- Right ear of a humanoid robot: a visible ear shell round the microphone in the side of the head.
- Datum: the lower of two 2.2 mm screws that already hold the head's shells. The upper screw is 30 mm above it. Both can be longer.
- The microphone's port is 15 mm behind the datum and 4 mm above it. It must stay open.
- A 5 mm lamp shines out 11 mm ahead of the datum and 21 mm above it. It must stay visible.
- The head is about 162 mm wide at the lower screw and 171 mm at the upper, and curves gently from front to back.
- It must survive a bump from a passing arm or a hand.
- One needed a year, for indoor use.

The two shell screws are already in the right place, so they hold the ear too. A 10 mm pad, 2.5 mm thick, lies under each screw head, and the head needs no new holes.

The ear is a rounded, faceted dish, about 75 mm high and 9 mm thick. It stands out from the head at an angle, and its hollow faces forward and outward. The hollow is 6.5 mm deep and leaves a 2.5 mm floor, so the rim stays stiff against a bump. I cut the inner side to the head's curve with 0.15 mm of clearance. A 4 mm hole keeps the microphone open. The lamp stands just ahead of the ear, and an 8 mm round cut trims the front edge to clear it.

I print it in PA12 powder. The slanted dish, its pads and the curved back would need supports in most other printing, and nylon bends before it breaks.

The model, in CadQuery:

```python
"""Right ear. The origin is the head's neck joint, with z up and the face toward -y. The datum, the lower screw, is at about (-81, 1, 62)."""

import math
import cadquery as cq

UP = (0, 0, 1)
OUT = (1, 0, 0)
GLUE = 0.15
HEAD = [(-6, -12, 12, -54, -30, 2, -40), (3, -38, 38, -59, 0, (1.9, 2), -20), (28, -66, 66, -65, 42, (2, 2.2), -2), (58, -80, 80, -70, 74, (1.9, 2.2), 8), (86, -85, 85, -72, 90, (2, 2.3), 8),
        (112, -87, 87, -71, 95, (2, 2.3), 8), (146, -78, 78, -62, 84, (2, 2.2), 6), (171, -52, 52, -52, 54, (1.9, 2), -4), (185, -22, 22, -42, 14, (1.8, 1.8), -18), (190, -6, 6, -34, -14, 2, -26)]
EAR = [(-11, -24), (-6, -36), (6, -37), (16, -28), (28, -6), (33, 17), (26, 33), (12, 38), (3, 36), (-10, 10)]  # the corners of its rim: outward, up
EAR_HOLLOW = [(1, -17), (9, -22), (22, -4), (27, 16), (22, 28), (11, 31), (5, 20), (0, 2)]
EAR_T, EAR_DEEP, EAR_CORNER = 9, 6.5, 3.5
EAR_AT_HEAD, EAR_TURN, EAR_PAD = (85, 3, 75), 54, (3, 5.5)
ST22_FREE = 2.5


def aim(at, z):
    """A place whose z points along z, and whose y leans up."""
    z = cq.Vector(z)
    return cq.Plane(origin=at, xDir=cq.Vector(UP).cross(z), normal=z)


def peg(d, z0, z1, place):
    return cq.Workplane(place).workplane(offset=z0).circle(d / 2).extrude(z1 - z0)


def rim_point(row, t):
    z, x0, x1, y0, y1, front, back, mid = row
    c, s = math.cos(t), math.sin(t)
    power, high = (back, y1 - mid) if s > 0 else (front, y0 - mid)
    return cq.Vector((x0 + x1) / 2 + (x1 - x0) / 2 * math.copysign(abs(c) ** (2 / power), c), mid + high * (abs(s) ** (2 / power) if abs(s) > 1e-9 else 0), z)


def section(row):
    """The outline of one row, as two splines that meet on its widest line."""
    edges = []
    for half in (1, -1):
        fine = [rim_point(row, half * k * math.pi / 120) for k in range(121)]
        run = [0]
        for a, b in zip(fine, fine[1:]):
            run.append(run[-1] + (b - a).Length)
        points = [fine[0]]
        for k in range(1, 12):
            s = run[-1] * k / 12
            i = sum(r <= s for r in run) - 1
            points.append(fine[i] + (fine[i + 1] - fine[i]) * ((s - run[i]) / (run[i + 1] - run[i])))
        points.append(fine[-1])
        tangents = [cq.Vector(0, way * half * run[-1] / 12, 0) for way in (1, -1)]
        edges.append(cq.Edge.makeSpline(points, tangents=tangents, parameters=[float(k) for k in range(13)], scale=False))
    return cq.Wire.assembleEdges(edges)


def even(rows):
    """Rows at even steps, on curves that pass through the given ones and never overshoot them."""
    flat = [(*r[:5], *(r[5] if isinstance(r[5], tuple) else (r[5], r[5])), r[6]) for r in rows]
    steps = [math.hypot(b[0] - a[0], max(abs(v - u) for u, v in zip(a[1:5], b[1:5]))) for a, b in zip(flat, flat[1:])]
    rates = [[(v - u) / h for u, v in zip(a, b)] for a, b, h in zip(flat, flat[1:], steps)]
    slopes = [rates[0], *([2 * p * q / (p + q) if p * q > 0 else 0 for p, q in zip(a, b)] for a, b in zip(rates, rates[1:])), rates[-1]]
    out, count = [], min(max(round(sum(steps) / 11), 12), 26)
    for i in range(count):
        s, k = i * sum(steps) / (count - 1), 0
        while k < len(steps) - 1 and s > steps[k]:
            s, k = s - steps[k], k + 1
        t, h = s / steps[k], steps[k]
        out.append(tuple((1 + 2 * t) * (1 - t) ** 2 * a + t * (1 - t) ** 2 * h * p + t * t * (3 - 2 * t) * b + t * t * (t - 1) * h * q
                         for a, b, p, q in zip(flat[k], flat[k + 1], slopes[k], slopes[k + 1])))
    return out


def grown(rows, by):
    """The rows moved out (or in) along the skin's normal."""
    out = []
    for k, row in enumerate(rows):
        below, above = rows[max(k - 1, 0)], rows[min(k + 1, len(rows) - 1)]
        leans = [math.atan2((above[i] - below[i]) * (-1) ** i, above[0] - below[0]) for i in range(1, 5)]
        rise = -by * sum(map(math.sin, leans)) / 4
        new = (row[0] + rise, *(row[i] + (-1) ** i * (by + rise * math.sin(a)) / math.cos(a) for i, a in zip(range(1, 5), leans)), *row[5:])
        if min(new[2] - new[1], 2 * (new[4] - new[7]), 2 * (new[7] - new[3])) > 4 and (not out or new[0] > out[-1][0] + 0.5):
            out.append(new)
    return out


def skin(rows, grow):
    """The smooth solid parallel to the one through the rows."""
    return cq.Solid.makeLoft([section(row) for row in grown(even(rows), grow)])


def on_skin(rows, z, angle, out=0):
    """The place on a skin at that height and angle: z is its normal, y points up."""
    dense = even(rows)

    def surface(z, angle):
        k = min(max(sum(r[0] <= z for r in dense) - 1, 0), len(dense) - 2)
        share = (z - dense[k][0]) / (dense[k + 1][0] - dense[k][0])
        _, x0, x1, y0, y1, front, back, mid = (a + (b - a) * share for a, b in zip(dense[k], dense[k + 1]))
        c, s = math.cos(math.radians(angle)), math.sin(math.radians(angle))
        power, high = (back, y1 - mid) if s > 0 else (front, mid - y0)
        r = (abs(2 * c / (x1 - x0)) ** power + abs(s / high) ** power) ** (-1 / power)
        return cq.Vector((x0 + x1) / 2 + r * c, mid + r * s, z)

    normal = (surface(z, angle + 2) - surface(z, angle - 2)).cross(surface(z + 2, angle) - surface(z - 2, angle)).normalized()
    return aim(surface(z, angle) + normal * out, normal)


MICROPHONE_AT = aim((72, 16, 66), OUT)
TEMPLE_LAMP = on_skin(HEAD, 83, -12, -1)
COVER_SCREWS = {
    "Face": on_skin(HEAD, 62, -5, -2.9),
    "Skull front": on_skin(HEAD, 92, -5, -2.9)}


def faceted(corners, place, *levels):
    """A solid through copies of an outline in a place's xz; each level is a y, and the scale of the outline there."""
    mx = sum(x for x, _ in corners) / len(corners)
    mz = sum(z for _, z in corners) / len(corners)
    wires = []
    for y, share in levels:
        points = [cq.Vector(mx + (x - mx) * share, y, mz + (z - mz) * share) for x, z in corners]
        face = cq.Face.makeFromWires(cq.Wire.makePolygon(points, close=True))
        wires.append(face.fillet2D(EAR_CORNER * share, face.Vertices()).outerWire())
    return cq.Solid.makeLoft(wires, True).moved(place)


def make_left_ear():
    place = cq.Location(EAR_AT_HEAD, (0, 0, 1), EAR_TURN)
    ear = (
        cq.Workplane(obj=faceted(EAR, place, (-EAR_T / 2, 0.95), (1.5 - EAR_T / 2, 1), (0, 1), (EAR_T / 2, 0.84)))
        .cut(cq.Workplane(obj=faceted(EAR_HOLLOW, place, (-EAR_T / 2 - 1, 1.06), (EAR_DEEP - EAR_T / 2, 0.62))))
        .cut(cq.Workplane(obj=skin(HEAD, GLUE)))
    )
    screws = COVER_SCREWS.values()  # the screws of face and skull hold it too
    for p in screws:
        ear = ear.union(peg(10, *EAR_PAD, p))
    ear = ear.cut(peg(4, 0, 40, MICROPHONE_AT)).cut(peg(8, -6, 12, TEMPLE_LAMP))
    for p in screws:
        ear = ear.cut(peg(8.6, -4, EAR_PAD[0], p)).cut(peg(ST22_FREE, 0, 8, p)).cut(peg(5, EAR_PAD[1], 50, p))
    return ear


result = make_left_ear().mirror("YZ")
```
